A small status display stands at the front of a teaching robot, between two upright posts.

- Posts: round, 6.35 mm across, 39 mm between centres, 87 mm tall, open at the top during assembly. The holder rests on the deck at their foot.
- Display board: 27.3 mm wide, 27.8 mm high, 1.2 mm thick, its back in the plane of the posts' axes and its top edge 31 mm above the deck.
- Glass on its front: 26.7 × 19.3 × 1.6 mm, starting 4.5 mm below the top edge. It must not be pressed.
- A plug goes onto the back of the board near its top edge.
- Students fit it by hand and may take it out again.
- It must not rattle when the robot drives.
- One per robot, 50 a year.

Printed bores and slots never come out exact, so nothing here relies on a close fit. The PETG block has loose openings with thin crush ribs inside that do the gripping.

Each post passes a 6.9 mm bore with four ribs that overlap it by 0.04 mm. The board slides from above into a slot with 0.25 mm of play a side. Ribs press on its side edges and on both faces of its foot, which stands in a 3.5 mm high groove. Above the groove the slot widens to 3.3 mm, so the glass stays free. The ribs are tapered where the parts enter.

A 24 mm window, open at the top, runs right through. It shows the glass at the front and lets the plug in at the back.

The block is 51 × 29 × 12 mm and prints upright, so each layer draws the outlines of bores, slot and ribs.

CAD program (FreeCAD, mm):

```python
"""Display holder. Crush ribs grip the two standoffs, and the display's board by its side edges and by both faces of its foot; the glass is free."""

import math

import FreeCAD as App
import Part
from FreeCAD import Vector

POST_D = 6.35
PAIR_GAP = 39
OLED_W, OLED_H, OLED_T, OLED_TOP = 27.3, 27.8, 1.2, 31
GLASS_T = 1.6
HOLDER_W, HOLDER_H, HOLDER_D, HOLDER_CORNER, HOLDER_BORE = 51, 29, 12, 4, 6.9
HOLDER_PANEL, WINDOW_W, WINDOW_Z, HOLDER_PLAY = 8, 24, 10.5, 0.25
RIB_D, RIB_TOP, RIB_LEAD_IN, RIB_CRUSH, SLEEVE_RIBS = 1.2, 25, 2, 0.04, 4  # crush ribs; printed holes close by another 0.05 to 0.1 a side
GROOVE_H, GROOVE_RIBS = 3.5, 17  # the board's foot stands in a groove, between two pairs of ribs this far apart

X, Y, Z = Vector(1, 0, 0), Vector(0, 1, 0), Vector(0, 0, 1)
sleeve, slot_z = (HOLDER_W - WINDOW_W) / 2, OLED_TOP - OLED_H

# a quarter of the plan: sleeve corners, and the fillet between sleeve and panel
inner_x = HOLDER_W / 2 - sleeve + HOLDER_CORNER
outer_x = HOLDER_W / 2 - HOLDER_CORNER
corner_y = HOLDER_D / 2 - HOLDER_CORNER
neck_r = HOLDER_CORNER / 2
neck_y = HOLDER_PANEL / 2 + neck_r
neck_angle = math.asin((neck_y - corner_y) / (HOLDER_CORNER + neck_r))
neck_x = inner_x - (HOLDER_CORNER + neck_r) * math.cos(neck_angle)
bend = math.degrees(neck_angle)
quarter = [
    Part.makeCircle(neck_r, Vector(neck_x, neck_y, 0), Z, 270, 360 - bend),
    Part.makeCircle(HOLDER_CORNER, Vector(inner_x, corner_y, 0), Z, 90, 180 - bend),
    Part.makeLine(Vector(inner_x, HOLDER_D / 2, 0), Vector(outer_x, HOLDER_D / 2, 0)),
    Part.makeCircle(HOLDER_CORNER, Vector(outer_x, corner_y, 0), Z, 0, 90),
]
half = quarter + [e.mirror(Vector(), X) for e in quarter]
half.append(Part.makeLine(Vector(-neck_x, HOLDER_PANEL / 2, 0), Vector(neck_x, HOLDER_PANEL / 2, 0)))
plan = half + [e.mirror(Vector(), Y) for e in half]
for x in (-HOLDER_W / 2, HOLDER_W / 2):
    plan.append(Part.makeLine(Vector(x, -corner_y, 0), Vector(x, corner_y, 0)))

holder = Part.Face(Part.Wire(Part.sortEdges(plan)[0])).extrude(Vector(0, 0, HOLDER_H))
holder = holder.makeChamfer(0.5, [e for e in holder.Edges if e.BoundBox.ZLength < 0.1])

for side in (-1, 1):
    holder = holder.cut(Part.makeCylinder(HOLDER_BORE / 2, HOLDER_H, Vector(side * PAIR_GAP / 2, 0, 0)))

window = Part.makeBox(WINDOW_W, 2 * HOLDER_D, HOLDER_H, Vector(-WINDOW_W / 2, -HOLDER_D, WINDOW_Z))
window = window.makeFillet(1, [e for e in window.Edges if e.BoundBox.YLength > 1])
holder = holder.cut(window)

for depth, z in ((OLED_T, slot_z), (OLED_T + GLASS_T, slot_z + GROOVE_H)):  # groove and slot for a 0.96 inch OLED module
    width = OLED_W + 2 * HOLDER_PLAY
    holder = holder.cut(Part.makeBox(width, depth + 2 * HOLDER_PLAY, HOLDER_H, Vector(-width / 2, -depth - HOLDER_PLAY, z)))
holder = holder.removeSplitter()

groove_rib = Part.makeCylinder(RIB_D / 2, GROOVE_H - 1).fuse(
    Part.makeCone(RIB_D / 2, RIB_D / 6, 1, Vector(0, 0, GROOVE_H - 1)))
rib = Part.makeCone(RIB_D / 6, RIB_D / 2, RIB_LEAD_IN).multiFuse([
    Part.makeCylinder(RIB_D / 2, RIB_TOP - RIB_LEAD_IN, Vector(0, 0, RIB_LEAD_IN)),
    Part.makeCone(RIB_D / 2, RIB_D / 6, RIB_LEAD_IN, Vector(0, 0, RIB_TOP)),
])

ribs = []
for side in (-1, 1):
    for face in (-1, 1):
        y = -OLED_T / 2 + face * (OLED_T + RIB_D - 2 * RIB_CRUSH) / 2
        ribs.append(groove_rib.translated(Vector(side * GROOVE_RIBS / 2, y, slot_z)))
    # each rib's seam is turned into the wall
    post_rib = rib.translated(Vector((POST_D + RIB_D) / 2 - RIB_CRUSH, 0, 0))
    for i in range(SLEEVE_RIBS):
        turned = post_rib.rotated(Vector(), Z, 45 + i * 360 / SLEEVE_RIBS)
        ribs.append(turned.translated(Vector(side * PAIR_GAP / 2, 0, 0)))
    edge_rib = rib.rotated(Vector(), Z, 0 if side > 0 else 180)
    ribs.append(edge_rib.translated(Vector(side * ((OLED_W + RIB_D) / 2 - RIB_CRUSH), -OLED_T / 2, 0)))

result = holder.multiFuse(ribs).removeSplitter()
Part.show(result)
```
